We need an upright that holds one end of a swing arm's pivot pin in the welded aluminium frame of a low vehicle. Measure from the bulkhead's face and the floor's top. The 16 mm pin lies 116 mm out and 18 mm up. The arm pulls it away from the bulkhead with up to 4 kN, and lifts it with 1 kN.

The deck rests 100 mm above the floor, and a car's tyre may press on it with 15 kN. In two places a roll bar crosses overhead and swings through the space from 95 to 133 mm out, above 80 mm. Under the floor, a ground pad's M5 screw comes up 91 mm out and reaches 11.5 mm above the floor. Road water gets in. Each vehicle has six places for it, so 120 a year.

A flat plate does this: 12 mm 6061, laser cut, then welded to floor and bulkhead. It is 134 mm long and 100 mm high, so its top edge also carries the deck.

The pin pulls toward the free end, so the metal beyond the bore counts. I leave 10 mm there. Two shear planes of 10 x 12 mm under 4 kN see 17 MPa, and the bore's bearing pressure is 4,000 / (16 x 12) = 21 MPa. Both are low even for aluminium softened by welding.

From 92 mm outward the top is cut down to 78 mm, which clears the roll bar's swing by at least 2 mm. The bore is reamed to 16 mm after welding, because heat would pull a finished bore out of line. The M5 thread for the pad is 13 mm deep from below, enough for the screw's 11.5.

CAD program (CadQuery, mm):

```python
"""Pivot lug. x is measured from the vehicle's middle, with the bulkhead's face at 334; y from the road, with the floor's top at 22."""

import cadquery as cq

CLEARANCE = 15
PAD_T = 3
FLOOR_T = 4
BAY = 100
FLOOR_Z = CLEARANCE + PAD_T
BAY_Z = FLOOR_Z + FLOOR_T
DECK_Z = BAY_Z + BAY
PLATE = 12
BULKHEAD_X = 328
LUG_PADS = (425,)
PIVOT_X, PIVOT_Z, PIVOT_D = 450, 40, 16
LUG_END = 18
ROLL_NOTCH = (24, 100)  # in the lugs: so far from the pivot, down to that height
PITCH = {3: 0.5, 4: 0.7, 5: 0.8, 6: 1, 8: 1.25, 10: 1.5, 12: 1.75}
LEAD_IN = 0.5

PAD_TAP_D = 5
PAD_TAP = 13

BAY_START = BULKHEAD_X + PLATE / 2
start = BAY_START
stop = PIVOT_X + LUG_END
top = DECK_Z

web = (
    cq.Workplane("XY")
    .polyline(
        [
            (start, BAY_Z),
            (stop, BAY_Z),
            (stop, ROLL_NOTCH[1]),
            (PIVOT_X - ROLL_NOTCH[0], ROLL_NOTCH[1]),
            (PIVOT_X - ROLL_NOTCH[0], top),
            (start, top),
        ]
    )
    .close()
    .extrude(PLATE)
)

# pivot bore, with a lead-in at the top face
web = web.copyWorkplane(cq.Workplane("XY", origin=(PIVOT_X, PIVOT_Z, PLATE))).cskHole(
    PIVOT_D, PIVOT_D + 2 * LEAD_IN, 90
)

# tapped holes for the pads, up from the lower edge
web = (
    web.copyWorkplane(cq.Workplane("XZ", origin=(0, BAY_Z, PLATE / 2)))
    .pushPoints([(x, 0) for x in LUG_PADS])
    .cboreHole(
        PAD_TAP_D - PITCH[PAD_TAP_D],
        PAD_TAP_D,
        PAD_TAP,
        depth=PAD_TAP + 3 * PITCH[PAD_TAP_D],
    )
)

result = web
```
